- Design the moving disc that shuts a vacuum valve.
- Datum: its sealing face, z = 0, with z towards the drive.
- Seat: a flat ring from 23.6 to 30.4 mm diameter. Seal with an O-ring, 24 mm inside and 2 mm cord, squeezed about 20% before metal stops it. The O-ring must stay in the disc when the valve opens.
- Drive stem: 19.94 mm across, end face at z = 4, with an M6 thread right through its 9 mm thick end. A spring stands on the far side.
- Bellows round the stem: 32 mm outside, 22 mm inside, foil 0.1 mm thick, end at z = 4. Its outer edge joins the disc leak-tight.
- The disc moves 16 mm in a 34.8 mm bore without touching it.
- Closing force 223 N; opening pull about 70 N.
- Vacuum to 1e-8 mbar, so no trapped gas.
- Yearly need: 2,000.

One small disc has to hold an O-ring, take a weld to thin foil and screw to the stem. It is turned from 316L, which welds cleanly and needs no coating in vacuum. The seal groove is turned too, its undercut with a hooked tool, so the tool marks run round with the cord.

The groove is 1.6 mm deep, so the cord stands 0.4 mm proud and is squeezed 20% when the outer rim lands. Its mouth is 1.85 mm wide, less than the cord, and only the outer flank is undercut. The outer lip is rounded to 0.2 mm, which spares the rubber. A 1 mm hole from the rim into the groove lets trapped gas out.

For the foil there is a 0.4 mm lip at the 32 mm edge, with a 0.9 mm slot behind it. The thin lip melts with the foil where a solid edge would draw the heat away.

The M6 stud is 9 mm long and stops level with the spring's floor. Its neck, 4.6 mm wide, lets the disc pull up square; 70 N there is about 4 MPa. The 32 mm disc clears the bore by 1.4 mm.

CAD program (CadQuery, mm):

```python
"""Poppet."""

import math
import cadquery as cq

EDGE = 0.3
POPPET_H = 4
LIP_H, LIP_GAP, LIP_ROOT = 0.4, 0.9, 29.5  # weld lip for the bellows
LIP_STEP = LIP_H + LIP_GAP
DOVETAIL_IN, DOVETAIL_MOUTH, DOVETAIL_OUT, DOVETAIL_H = 24, 27.7, 29.1, 1.6
DOVETAIL_LIP, DOVETAIL_R, DOVETAIL_SLOPE = 0.35, 0.2, 30
DOVETAIL_FLANK = DOVETAIL_LIP + (DOVETAIL_OUT - DOVETAIL_MOUTH) / 2 * math.tan(math.radians(DOVETAIL_SLOPE))
RELIEF_D, RELIEF_Z, RELIEF_L = 1, 1.3, 1.8
STUD_D = 6
STUD_L = 9
STUD_NECK_D = 4.6
STUD_NECK_H = 2
BELLOWS_D = 32

poppet = (
    cq.Workplane("XY")
    .circle(BELLOWS_D / 2).extrude(POPPET_H - LIP_STEP)
    .faces(">Z").workplane().circle(LIP_ROOT / 2).extrude(LIP_GAP)
    .faces(">Z").workplane().circle(BELLOWS_D / 2).extrude(LIP_H)
    .faces(">Z").workplane().circle(STUD_NECK_D / 2).extrude(STUD_NECK_H)
    .faces(">Z").workplane().circle(STUD_D / 2).extrude(STUD_L - STUD_NECK_H)
    .faces("<Z").edges().chamfer(EDGE)
    .faces(">Z").edges().chamfer((STUD_D - STUD_NECK_D) / 2)
)

# a half dovetail with a round lip keeps the seat O-ring
dovetail = (
    cq.Workplane("XZ")
    .polyline([
        (DOVETAIL_IN / 2, 0), (DOVETAIL_MOUTH / 2, 0), (DOVETAIL_MOUTH / 2, DOVETAIL_LIP),
        (DOVETAIL_OUT / 2, DOVETAIL_FLANK), (DOVETAIL_OUT / 2, DOVETAIL_H), (DOVETAIL_IN / 2, DOVETAIL_H),
    ])
    .close()
    .revolve(360, (0, 0, 0), (0, 1, 0))
)
poppet = (
    poppet.cut(dovetail)
    .edges("%CIRCLE").filter(lambda e: abs(e.radius() - DOVETAIL_MOUTH / 2) < 0.001)
    .fillet(DOVETAIL_R)
    .faces("<Z").edges(cq.selectors.RadiusNthSelector(0)).chamfer(DOVETAIL_R)
)

# gas relief
relief = (
    cq.Workplane("YZ", origin=(BELLOWS_D / 2, 0, RELIEF_Z))
    .circle(RELIEF_D / 2)
    .extrude(-RELIEF_L)
)

result = poppet.cut(relief)
```
